The hollow handlebar of a guide robot is open underneath for its wiring, and this cover closes it. The bar is 30 mm wide with R11 lower edges and 2.5 mm walls; its opening is 182 mm long and its rim lies 9 mm above the bar's underside, with a rebate 1.25 mm deep in the inner half of the wall that goes up another 2 mm. Posts 7 mm across with 2.3 mm pilot holes, 9 deep, come down to the rim's height 42 mm either side of the middle, and button terminals reach down to the same height. Fingers wrap round it all day and press it upward with up to 45 N when the robot is carried; 50 a year.

The cover must continue the bar's shape under the fingers, so it is a trough with the same R11 edges and 2.5 mm wall, powder-printed in PA12 like any one-off curve at this volume.

When the robot is carried, the fingers press the cover against the bar's rim, so the screws carry none of the 45 N. A lip 1.1 mm thick rises 1.85 mm into the rebate. It keeps the sides in line and covers the joint along them; the joints at the ends are plain gaps. The cover is 0.6 mm smaller than its opening at each end, and the lip has 0.15 mm of play at its sides and top. The wall still widens above the rim, so the lip's top is 0.06 mm wider on each side than the rebate's mouth: one side goes in first, then the other. Printing scatters by about 0.3%, or 0.55 mm over this length, and the bar is printed too, so cover and opening can come 1.1 mm closer in length. The 1.2 mm at the two ends takes that up; 0.15 mm at each end would leave some covers 0.8 mm too long. With the scatter the other way, each end gap grows to 1.15 mm. A lip that binds at its sides is sanded to fit.

Two 9 mm bosses meet the bar's posts. Tapping screws of 2.9 x 9.5 go up through them: 3 mm of plastic lies under each head, and 6.5 mm of thread enters the pilot. The heads sit in 6.2 mm recesses, 6 deep, so no finger touches them.

Nothing electrical is fixed to the cover, so it comes away freely.

CAD program (OpenSCAD, mm):

```openscad
// Grip lid. Shuts the bar from below, and carries no wire. The bar's middle lies at x = 0, y = -85, and its underside at z = 0.

$fn = 96;

SIDES = [1, -1];
TAPPING_CLEAR = 3.2;
SLIP = 0.3;
GRIP_REACH = 85;
GRIP_W = 30;
GRIP_H = 30;
GRIP_R = 11;
GRIP_WALL = 2.5;
LID_L = 182;
END_PLAY = 0.6;  // at each end: the lid and its opening may each be 0.55 out in length
GRIP_SPLIT = 9;
LID_SCREW_X = 42;
eps = 0.01;

// The bar's cross-section, drawn in by inset on every side.
module grip_section(inset) {
    translate([0, GRIP_H / 2])
        offset(r = GRIP_R - inset)
            square([GRIP_W - 2 * GRIP_R, GRIP_H - 2 * GRIP_R], center = true);
}

// The part of a section between two heights.
module between(low, high) {
    intersection() {
        children();
        translate([-GRIP_W, low]) square([2 * GRIP_W, high - low]);
    }
}

// The underside of the grip's bar with its lip; play draws the lip in at its sides and top.
module lid_section(play) {
    difference() {
        union() {
            between(-1, GRIP_SPLIT) grip_section(0);
            between(GRIP_SPLIT - 1, GRIP_SPLIT + 2 - play)
                grip_section(GRIP_WALL / 2 + play);
        }
        grip_section(GRIP_WALL);
    }
}

module lid() {
    difference() {
        union() {
            rotate([90, 0, 90])
                linear_extrude(height = LID_L - 2 * END_PLAY, center = true)
                    lid_section(SLIP / 2);
            for (side = SIDES)
                translate([side * LID_SCREW_X, 0, 1])
                    cylinder(r = 4.5, h = GRIP_SPLIT - 1);
        }
        for (side = SIDES)
            translate([side * LID_SCREW_X, 0, -eps]) {
                cylinder(r = 3.1, h = GRIP_SPLIT - 3 + eps);
                cylinder(d = TAPPING_CLEAR, h = GRIP_SPLIT + 2 * eps);
            }
    }
}

translate([0, -GRIP_REACH, 0]) lid();
```
